Each hull of a small radio-controlled rescue boat has an opening in its deck through which the motor comes out, and this part closes it against spray. The deck is 2.5 mm thick and the opening is 44 x 140 mm with 5 mm corners. Level with the deck's underside, a ledge round a 31 x 110 mm clear hole carries a sponge ring 2.4 mm thick. Four 5 mm posts come up through the sponge on 24 x 125 mm centres and stop 1.6 mm above the ledge. They are drilled for 2 mm countersunk wood screws with 4 mm heads. A wooden stiffener 104 mm long and 8 mm deep gets bonded along the middle of the underside. Owners take the part off now and then on the bank. We need 40 a year.

The posts decide how far the sponge is squeezed, from 2.4 to 1.6 mm, or a third. The part only has to stay flat and keep the wet out. I cut it by laser from 2 mm plywood, whose crossed plies resist splitting at the screws, and paint it. The outline is 43.5 x 139.5 mm with 5 mm corners, which leaves 0.25 mm all round, so it drops in after the wood has taken up some damp.

Four 2.4 mm holes match the posts and are countersunk to 4 mm, so the heads lie flush. The countersink is 0.8 mm deep and leaves 1.2 mm of wood under each head. The top ends up 1.1 mm proud of the deck, which gives a fingernail something to lift. Between the screws the bonded stiffener keeps the sheet flat, so the sheet itself can stay thin.

The part in CadQuery (millimetres):

```python
"""Hatch."""

import cadquery as cq

STARBOARD, PORT = -1, 1
SIDES = (STARBOARD, PORT)
SMALL_CLEAR = 2.4
HATCH_W = 44
HATCH_L = 140
HATCH_T = 2
HATCH_R = 5
HATCH_PLAY = 0.5
HATCH_PITCH, HATCH_SINK = (24, 125), 4


result = (
    cq.Workplane("XY")
    .box(HATCH_W - HATCH_PLAY, HATCH_L - HATCH_PLAY, HATCH_T, centered=(True, True, False))
    .edges("|Z")
    .fillet(HATCH_R)
    .faces(">Z")
    .workplane(origin=(0, 0, HATCH_T))
    .rarray(*HATCH_PITCH, len(SIDES), len(SIDES))
    .cskHole(SMALL_CLEAR, HATCH_SINK, 90)
)
```
